Inside a robot's base, a servo motor hangs below the roof on a plate, held by four of these. Slackening them from outside lets the motor slide to tension its belt.

- The roof's underside and the plate's top are 61 mm apart.
- Above: an M8 screw comes down through a slot 9 mm wide and 13 mm long and reaches 12.9 mm below the roof's underside. The part slides 2 mm each way on a flat spot face of 25 mm diameter.
- Below: an M6 screw comes up and reaches 14 mm above the plate's top.
- The M8 screw is tightened to 20 N m, and the soft cast roof must not be crushed.
- The belt pulls the motor sideways with up to 450 N, shared by the four.
- 600 are needed a year.

Crushing the roof decides the diameter. On a 25 mm spot face with 2 mm of travel each way, 21 mm is the most that stays on the flat, so I take 20 mm bar. After its 0.5 mm chamfer the end face has 284 mm², less 100 mm² over the slot, which leaves 184 mm². An M8 at 20 N m clamps with about 12.5 kN, or 68 MPa, which cast aluminium bears.

Side load is slight. A quarter of 450 N on a 61 mm cantilever gives 6.9 N m, and about 9 MPa at the section weakened by the M8 thread.

So 6061 is enough, turned to 61 mm and tapped from both ends: M8 for 15 mm and M6 for 16 mm, each a little deeper than its screw reaches. More than 20 mm of solid metal remains between the drillings.

CAD program (CadQuery, mm):

```python
"""Motor post."""

import math
import cadquery as cq

LEAD = 0.5  # lead-in chamfers
PITCH = {6: 1, 8: 1.25}


def pilot_hole(d, depth):
    """Diameter and full depth of the drill."""
    return round(d - PITCH[d], 2), depth + 2 * PITCH[d] + 0.2


def spun(points):
    """A turned outline from (diameter, height) points."""
    return cq.Workplane("XZ").polyline([(d / 2, z) for d, z in points]).close().revolve(360, (0, 0), (0, 1))


def cutter(d, depth):
    drill, full_depth = pilot_hole(d, depth)
    tip = drill / 2 * math.tan(math.radians(20))
    return spun([(0, 0), (d, 0), (d, -depth), (drill, -depth), (drill, -full_depth), (0, -full_depth - tip)])


PLATE_THICKNESS = 8
MOTOR_FACE = 150
BOX_CEILING = 219
POST_D = 20
POST_LENGTH = BOX_CEILING - MOTOR_FACE - PLATE_THICKNESS
POST_OUTLINE = [(POST_D - 1, 0), (POST_D, LEAD), (POST_D, POST_LENGTH - LEAD), (POST_D - 1, POST_LENGTH)]

top_thread = cutter(8, 15).translate((0, 0, POST_LENGTH))
plate_thread = cutter(6, 16).rotate((0, 0, 0), (1, 0, 0), 180)

post = spun([(0, 0), *POST_OUTLINE, (0, POST_LENGTH)]).cut(top_thread).cut(plate_thread)

result = post
```
